- Job: nine-way signal outlet on the plastic rear cover of a servo motor.
- Datum: centre of the cover's tower top; z outward, x along its long side.
- Tower: 20 × 13 outside, mouth 16.6 × 9.6 with R1.5 corners, narrowing 1° a side inward; PBT. The joint must be tight to IP65 and is never opened.
- Cable plug: shroud 19.5 × 10 outside, 9.2 high, R1.6 corners; two M2 screws into inserts Ø3 × 3 at x ±11.6, y 0.
- Contacts: Ø1, with a 1.6 × 0.4 collar at z 3, from z 1 to 8.4; five at y −1.3 (x −6 to 6 by 3), four at y 1.3 (x −4.5 to 4.5 by 3). Leads are soldered to six of the lower ends from inside.
- 5 V signals; about 90 °C; plug pulled by hand.
- 20,000 needed yearly.

Since the joint is never opened, I weld it: the body is glass-filled PBT like the cover, and a skirt 1.5 mm deep goes into the tower's mouth for ultrasonic welding. That saves a gasket and two screws. A skirt of exactly the mouth's size and draft would leave the ultrasound nothing to melt, so the joint would not be tight. From the base down to z −1 the skirt is therefore 0.2 mm a side larger than the mouth, which makes its walls 1.3 mm thick, and its last 0.5 mm is 0.05 mm a side smaller than the mouth, to lead in. The socket sinks by 1 mm as it melts its way in, and each millimetre of the skirt's length displaces 0.2 × 1 = 0.2 mm³ of plastic. A groove in the base round the skirt, 0.5 mm wide and 0.4 mm deep, has room for just that. The welding fixture must hold the tower's walls from outside, or they spread instead of melting.

The contacts are moulded in. A hollow of 14.4 × 7.4 mm runs up from the skirt to z 2.3, so each tail stands 1.3 mm clear for its lead. The floor above it, up to z 4, is 1.7 mm thick and encloses the collars, which take the push and pull of the plug.

The base measures 28 × 14.5 × 3.5 mm and overhangs the tower at both ends. The holes for the inserts go right through it, and because they begin 10.1 mm from the centre, just outside the tower's 10 mm, they do not open into the motor.

The shroud has 1 mm walls with 1° of draft, and a small rib inside that keys the plug.

The part in FreeCAD (millimetres):

```python
"""Encoder socket."""

import math
import FreeCAD as App
import Part
from FreeCAD import Vector

TOWER = (20, 13)
TOWER_WALL = 1.7
TOWER_MOUTH = (TOWER[0] - 2 * TOWER_WALL, TOWER[1] - 2 * TOWER_WALL)
ENCODER_BASE = (28, 14.5, 3.5)
ENCODER_SHROUD = (19.5, 10)
SHROUD_H, SHROUD_WALL, SHROUD_R, SOCKET_FLOOR, HOLLOW_H, SOCKET_DRAFT = 9.2, 1, 1.6, 4, 2.3, 1
PIN_D, PIN_PITCH, PIN_AT, PIN_TAIL, PIN_UP, PIN_COLLAR, PIN_POINT = 1, 3, 3, 2, 5.4, (1.6, 0.4), 0.3  # the collar is moulded into the floor
ENCODER_PINS = [((k - 4) * PIN_PITCH / 2, 1.3 if k % 2 else -1.3) for k in range(9)]
ENCODER_NUTS = [(-11.6, 0), (11.6, 0)]
NUT_D = 3
SKIRT_H, SKIRT_WALL = 1.5, 1.1  # the wall is counted from the mouth's size
WELD_H, WELD_GROW, TIP_PLAY = 1, 0.2, 0.05  # to this depth the skirt is larger than the mouth, a side; its tip is smaller
MELT_GROOVE_W, MELT_GROOVE_DEPTH = 0.5, 0.4


def rounded_outline(sizes, grow=0, z=0):
    width, length, radius = sizes
    r = radius + grow
    x, y = width / 2 + grow - r, length / 2 + grow - r
    arcs = []
    for k, (cx, cy) in enumerate([(x, y), (-x, y), (-x, -y), (x, -y)]):
        circle = Part.Circle(Vector(cx, cy, z), Vector(0, 0, 1), r)
        arcs.append(Part.ArcOfCircle(circle, k * math.pi / 2, (k + 1) * math.pi / 2))
    edges = []
    for k, arc in enumerate(arcs):
        edges.append(arc.toShape())
        edges.append(Part.makeLine(arc.EndPoint, arcs[(k + 1) % 4].StartPoint))
    return Part.Wire(edges)


def drafted_block(sizes, height, grow=0, z=0):
    """A rounded block from z, up or down by height, that narrows by the draft."""
    inset = abs(height) * math.tan(math.radians(SOCKET_DRAFT))
    return Part.makeLoft([rounded_outline(sizes, grow, z), rounded_outline(sizes, grow - inset, z + height)], True, True)


def straight_block(sizes, height, grow=0):
    return Part.Face(rounded_outline(sizes, grow)).extrude(Vector(0, 0, height))


def rectangle(x, y, width, length, z):
    x0, x1, y0, y1 = x - width / 2, x + width / 2, y - length / 2, y + length / 2
    return Part.makePolygon([Vector(x0, y0, z), Vector(x1, y0, z), Vector(x1, y1, z), Vector(x0, y1, z), Vector(x0, y0, z)])


def socket_body(base, shroud, nuts):
    """A base, and a keyed shroud round the contacts."""
    inside = [size - 2 * SHROUD_WALL - 0.2 for size in shroud]
    body = drafted_block((base[0], base[1], 1), base[2])
    body = body.fuse(drafted_block((*shroud, SHROUD_R), SHROUD_H - base[2], z=base[2]))
    # the key widens towards the floor
    depth = SHROUD_H - SOCKET_FLOOR
    widening = 2 * depth * math.tan(math.radians(SOCKET_DRAFT))
    key_x, key_y = -inside[0] / 4, inside[1] / 2
    key = Part.makeLoft([
        rectangle(key_x, key_y, 1, 1.6, SHROUD_H),
        rectangle(key_x, key_y, 1 + widening, 1.6 + widening, SOCKET_FLOOR),
    ], True, True)
    body = body.cut(drafted_block((*inside, SHROUD_R / 2), -depth, z=SHROUD_H).cut(key))
    for x, y in nuts:
        body = body.cut(Part.makeCylinder(NUT_D / 2, base[2], Vector(x, y, 0)))
    return body


ENCODER_HOLLOW = (TOWER_MOUTH[0] - 2 * SKIRT_WALL, TOWER_MOUTH[1] - 2 * SKIRT_WALL, 0.5)


def encoder_contacts():
    return [make_contact_pin().translated(Vector(x, y, PIN_AT)) for x, y in ENCODER_PINS]


def pin_profile(tail):
    r, collar, t, c = PIN_D / 2, PIN_COLLAR[0] / 2, PIN_COLLAR[1], PIN_POINT
    return [(0, -tail), (r - c, -tail), (r, c - tail), (r, 0), (collar, 0), (collar, t), (r, t), (r, PIN_UP - c), (r - c, PIN_UP), (0, PIN_UP)]


def make_contact_pin():
    points = [Vector(r, 0, z) for r, z in pin_profile(PIN_TAIL)]
    section = Part.Face(Part.makePolygon(points + points[:1]))
    return section.revolve(Vector(0, 0, 0), Vector(0, 0, 1), 360)


socket = socket_body(ENCODER_BASE, ENCODER_SHROUD, ENCODER_NUTS)
socket = socket.cut(drafted_block(ENCODER_HOLLOW, HOLLOW_H))

# a groove round the skirt takes the melt
mouth = (*TOWER_MOUTH, 1.5)
groove = straight_block(mouth, MELT_GROOVE_DEPTH, WELD_GROW + MELT_GROOVE_W)
groove = groove.cut(straight_block(mouth, MELT_GROOVE_DEPTH, WELD_GROW))
socket = socket.cut(groove)

# the skirt: its tip leads in, the rest is welded into the cover's tower
skirt = drafted_block(mouth, -SKIRT_H, -TIP_PLAY).fuse(drafted_block(mouth, -WELD_H, WELD_GROW))
skirt = skirt.cut(straight_block(ENCODER_HOLLOW, -SKIRT_H))
socket = socket.fuse(skirt)

for pin in encoder_contacts():
    socket = socket.cut(pin)

result = socket.removeSplitter()
Part.show(result)
```
